People start, stop and check a driverless truck at a small console above its front cover. Design the console's shell for 100 trucks a year, with little money for tools.

Heights are above the floor, lengths forward of the bulkhead.

- It carries a stop button, a key switch, a charge gauge and four push buttons, all for 22.5 mm holes. Their contacts reach 42 behind the panel. The push buttons stand 12 proud, the stop button 39.
- Passing goods mustn't press the push buttons, but the stop button must be easy to hit.
- Four M5 threads hold it, 230 to each side: at 119 forward and 1,042 high, and at 209 forward and 1,018 high, on seats that slope down 5° to the front.
- It fits between two screen posts whose inner faces are 580 apart.
- It continues the surface of the cover below and is lifted off for service.
- It fills a notch in the cover, cut square to a plane that leans back 45°. The notch is 414 wide at its foot, 335 forward and 795 high, and widens evenly to 580 at 125 further up that plane.

A shell this wide at 100 a year doesn't repay an injection tool. It is vacuum formed from ABS over a raised tool, trimmed on a router and drilled in a jig. The wall is 3 mm.

Forming asks for open shapes. The control panel lies in a recess with 45° flanks and rounded edges, so the sheet can follow and the part comes off the tool. The recess is deeper than the push buttons are high, so they lie below the surface. The stop button's head still stands out of it.

The panel leans back 12° from upright, toward someone who stands in front and looks down. It has seven 22.5 mm holes.

The top slopes 5° like its seats, with a pad raised by 16 that meets the two higher ones. The screw holes are 6.6 for M5, which leaves room for forming tolerance. The shell is 577 wide, 1.5 clear of each post.

CAD program (build123d, mm):

```python
"""Console. x = 0 lies 30 forward of the bulkhead, z = 0 on the floor."""

import functools
import math
from build123d import *

BUTTON_HOLE = 22.5  # IEC 60947-5-1, 22 mm
SKIN_T, SKIN_BACK = 3, -90
COVER_FOOT = 250
COVER_TOP = 1037
COVER_HALF, COVER_DRAFT, TOP_SLOPE, COVER_EDGE, COVER_CORNER = 409, 3, 5, 24, 105
COVER_ROWS = [(200, 331), (380, 328), (560, 322), (740, 311), (920, 286), (1100, 205)]  # height, front
TOP = Plane((0, 0, COVER_TOP)).rotated((0, TOP_SLOPE, 0))
NOTCH = Plane((305, 0, 795), x_dir=(0, 1, 0), z_dir=(1, 0, 1))  # the cover's notch and the console are trimmed square to this plane
CONSOLE_HALF = [(206, 1.5), (288.5, 125.5), (288.5, 430)]
TRIM_R, BLEND = 8, 9
DASH = Plane((244, 0, 965), x_dir=(0, 1, 0), z_dir=(1, 0, 0)).rotated((0, -12, 0))
DASH_STOP, DASH_KEY, DASH_GAUGE = (-105, 16), (-125, -32), (90, 16)
DASH_BUTTONS = [(-40 + 50 * k, -30) for k in range(4)]
PAD_RISE = 16
ARM_Y = 230
ARM_SEATS = [(88, PAD_RISE), (180, 0)]
CLEAR = {3: 3.4, 4: 4.5, 5: 5.5, 6: 6.6, 8: 9, 10: 11, 12: 13.5, 16: 17.5}
CUT = Mode.SUBTRACT
SIDES = (-1, 1)


def shape(points, mode=Mode.ADD):
    turning = sum(a[0] * b[1] - a[1] * b[0] for a, b in zip(points, points[1:] + points[:1]))
    return Polygon(*(points if turning > 0 else points[::-1]), align=None, mode=mode)


def rod(d, z0, z1, at=((0, 0),), mode=Mode.ADD):
    with Locations(*[(x, y, (z0 + z1) / 2) for x, y in at]):
        Cylinder(d / 2, abs(z1 - z0), mode=mode)


def mirrored(half):
    return half + [(-u, v) for u, v in half[::-1]]


@functools.cache
def skin(wall):
    """The body's outer shape, or with wall the room inside it."""
    lean = math.tan(math.radians(COVER_DRAFT))
    with BuildPart() as body:
        for k, (z, front) in enumerate(COVER_ROWS):
            below, above = COVER_ROWS[max(k - 1, 0)], COVER_ROWS[min(k + 1, len(COVER_ROWS) - 1)]
            x = front - wall * math.hypot(1, (above[1] - below[1]) / (above[0] - below[0]))
            with BuildSketch(Plane.XY.offset(z)) as row:
                shape([(u, s * (COVER_HALF - wall - u * lean)) for u, s in ((SKIN_BACK, -1), (x, -1), (x, 1), (SKIN_BACK, 1))])
                fillet(row.vertices().group_by(Axis.X)[-1], COVER_CORNER - wall)
        loft()
        split(bisect_by=TOP.offset(-wall), keep=Keep.BOTTOM)
        top = body.faces().filter_by(GeomType.PLANE).sort_by(Axis.Z)[-1]
        fillet([edge for edge in top.edges() if edge.center().X > SKIN_BACK + 1], COVER_EDGE - wall)
    return body.part


def trim_line(half):
    with BuildSketch(NOTCH) as outline:
        shape(mirrored(half))
        fillet(outline.vertices().sort_by(Axis.Y)[:-2], TRIM_R)
    return outline.sketch


def sunken(plane, middle, size, r, height, wall):
    """A pad with flanks of 45 degrees: size and r at the plane, growing outward over height."""
    grow = wall * math.tan(math.radians(22.5))
    with BuildPart() as pad:
        for step in (0, height):
            with BuildSketch(plane.offset(step)):
                with Locations(middle):
                    RectangleRounded(size[0] + 2 * (grow + abs(step)), size[1] + 2 * (grow + abs(step)), r + grow + abs(step))
        loft()
        fillet(pad.faces().sort_by_distance(plane.from_local_coords(middle))[0].edges(), BLEND + wall)
    return pad.part


def creases(part):
    normals = lambda edge: [face.normal_at(edge @ 0.5) for face in part.faces() if any(edge.is_same(other) for other in face.edges())]
    return [edge for edge in part.edges() if len(pair := normals(edge)) == 2 and pair[0].get_angle(pair[1]) > 10 and edge.center().X > SKIN_BACK + 1 and edge.center().Z > COVER_FOOT]


@functools.cache
def console_body(wall):
    with BuildPart() as body:
        add(skin(wall))
        add(sunken(TOP.offset(PAD_RISE - wall), (-25, 0), (278, 508), 24, -26, -wall))
        add(sunken(DASH.offset(-wall), (0, 40), (350, 190), 20, 60, wall), mode=CUT)
        fillet([edge for edge in creases(body.part) if edge.center().X > DASH.origin.X - 50], BLEND - wall)  # rim of the recess
        fillet(creases(body.part), BLEND + wall)  # foot of the pad
    return body.part


CONSOLE_SCREWS = [TOP.location * Pos(x, s * ARM_Y, rise) for x, rise in ARM_SEATS for s in SIDES]
DASH_HOLES = [DASH_STOP, DASH_KEY, DASH_GAUGE, *DASH_BUTTONS]

with BuildPart() as console:
    add(console_body(0))
    add(console_body(SKIN_T), mode=CUT)
    extrude(trim_line(CONSOLE_HALF), 400, both=True, mode=Mode.INTERSECT)
    with Locations(DASH):
        rod(BUTTON_HOLE, -2 * SKIN_T, 1, DASH_HOLES, CUT)
    with Locations(*CONSOLE_SCREWS):
        rod(CLEAR[6], -2 * SKIN_T, 1, mode=CUT)

result = console.part
```
